One poppet is to serve two check valves in the same hydraulic valve, so 6,000 a year. Lengths run from the seat's edge toward the spring.

Both seats are 9 mm holes with a sharp edge. Both guide bores are 13 mm, begin no later than 9 and end in a stop at 20; the poppet should lift 3 mm. The spring is 10 mm outside and 8.4 inside. It must fit in 10.5 mm when shut, ending at the stop, and gives 5 N there.

In the first valve the oil leaves sideways, before the guide, and the guide bore is blind: no oil may be trapped behind the poppet. When shut it holds back 250 bar. In the second, all 45 L/min must pass through the poppet and leave by an 8.5 mm hole in the stop.

The second valve settles the form: a hollow poppet with cross holes. Four holes of 4 mm give 50 mm², and so does the 8 mm passage behind them. In the first valve the same holes let oil in and out behind the poppet, so it moves freely.

At 250 bar the seat carries about 25 × 63.6 = 1.6 kN, so the poppet is 16MnCr5, turned, case hardened and ground on cone and guide. The 45° flank centres itself on the edge, and solid metal 4 mm thick backs it.

A 10.5 mm neck leaves room for oil round the cross holes. From 8.5 on, the guide is 12.9 mm in diameter. The length of 17 mm leaves 3 mm to the stop. A 10.5 mm pocket, 7.5 mm deep, takes the spring, which opens at 5 N / 63.6 mm² = 0.8 bar.

CAD program (CadQuery, mm):

```python
"""Check poppet."""

import cadquery as cq

CHECK_SEAT_D = 9
CHECK_SPRING = (0.8, 10, 4, 14.5, 10.5)  # 5 N on the 9 mm seat: 0.8 bar
PLAY = 0.1
POPPET_L, POPPET_BORE, POPPET_TIP, POPPET_NECK, POPPET_LAND, CHECK_LIFT = 17, 13, 6, 10.5, 7.5, 3
POPPET_HOLES, POPPET_WAY, POPPET_FLOOR, POPPET_POCKET = (4.8, 4), 8, 2.5, 10.5
POPPET_STEP = POPPET_L + CHECK_LIFT - CHECK_SPRING[4]


def section(corners):
    """Half section of a round piece about Z, from (radius, height) corners."""
    return cq.Workplane("XZ").polyline(corners).close()


CHECK_CONE = [(d / 2, (d - CHECK_SEAT_D) / 2) for d in (POPPET_TIP, POPPET_NECK)]
POPPET_R = (POPPET_BORE - PLAY) / 2
CHECK_OUTLINE = [*CHECK_CONE, (POPPET_NECK / 2, POPPET_LAND), (POPPET_R, POPPET_LAND + 1), (POPPET_R, POPPET_L)]

poppet = (
    section([(0, CHECK_CONE[0][1]), *CHECK_OUTLINE, (0, POPPET_L)])
    .revolve(360, (0, 0), (0, 1))
    .faces(">Z")
    .workplane()
    .cboreHole(POPPET_WAY, POPPET_POCKET, POPPET_L - POPPET_STEP, POPPET_L - POPPET_FLOOR)
)
for plane in ("YZ", "XZ"):
    cross_hole = (
        cq.Workplane(plane, origin=(0, 0, POPPET_HOLES[0]))
        .circle(POPPET_HOLES[1] / 2)
        .extrude(POPPET_BORE, both=True)
    )
    poppet = poppet.cut(cross_hole)

result = poppet
```
